When a cleaning robot drives onto its dock, two sprung contacts press against plates under its floor. Datum: the contact face, with y running rearward from the plate's front edge.

- Charging current 0.6 A at 19 V.
- The contact lands about 13 mm behind the front edge, and may miss by 4 mm to either side.
- Plastic floor, 2.5 mm thick, its underside 0.5 mm above the contact face. It has a slot of 4.4 × 2 mm at y −0.4 to 1.6 mm, and a boss for a 2.2 mm screw at y 20.5 mm.
- A wire is soldered on inside the robot, well clear of the plastic.
- Wet mopped floors and daily rubbing.
- Two per robot, 100,000 a year.

Contact face and wire terminal are one piece, so no joint lies between them. At 100,000 a year it is stamped from 0.5 mm brass in a progressive die, then nickel plated against wear and damp.

The face is 12 mm wide, which leaves 2 mm beyond the contact's sideways error, and ends 24 mm behind the front edge. A 4 mm tag bends up through the slot, with an inside radius of one sheet thickness so that the brass doesn't crack. It rises 9 mm, 6 mm above the inside of the floor, with a 1.5 mm wire hole at 7 mm; the solder stays away from the plastic.

Tag and slot locate the front, and a single screw through a 2.5 mm hole holds the rear. The screw's head stands more than 5 mm behind the nominal contact point.

CAD program (OpenSCAD, mm):

```openscad
// Charging pad. Contact face on z = 0, with its solder tag bent up at y = 0.

$fn = 96;

SMALL_CLEAR_D = 2.5;
PAD_W = 12;
PAD_L = 24;
PAD_T = 0.5;
PAD_LEG = 9;
PAD_LEG_W = 4;
PAD_HOLE = PAD_L - 3.5;
PAD_NECK = 2.5;
PAD_CORNER = 1;
PAD_TAG_D = 1.5;
PAD_TAG_Z = PAD_LEG - 2;
eps = 0.01;

module box(x0, x1, y0, y1, r = 0) {
    translate([x0, y0])
        if (r > 0)
            offset(r = r) offset(delta = -r) square([x1 - x0, y1 - y0]);
        else
            square([x1 - x0, y1 - y0]);
}

// Side view of the bent tag: x runs along the pad, y up the leg.
module tag_profile() {
    intersection() {
        difference() {
            box(0, 20, 0, 20, 2 * PAD_T);
            box(PAD_T, 30, PAD_T, 30, PAD_T);
        }
        box(0, 3, 0, PAD_LEG);
    }
}

module contact() {
    difference() {
        union() {
            linear_extrude(PAD_T)
                box(-PAD_W / 2, PAD_W / 2, PAD_NECK, PAD_L, PAD_CORNER);
            rotate([90, 0, 90])
                linear_extrude(PAD_LEG_W, center = true)
                    tag_profile();
        }
        translate([0, PAD_HOLE, -eps])
            cylinder(d = SMALL_CLEAR_D, h = PAD_T + 2 * eps);
        translate([0, 0, PAD_TAG_Z])
            rotate([90, 0, 0])
                cylinder(d = PAD_TAG_D, h = 4 * PAD_T, center = true);
    }
}

contact();
```
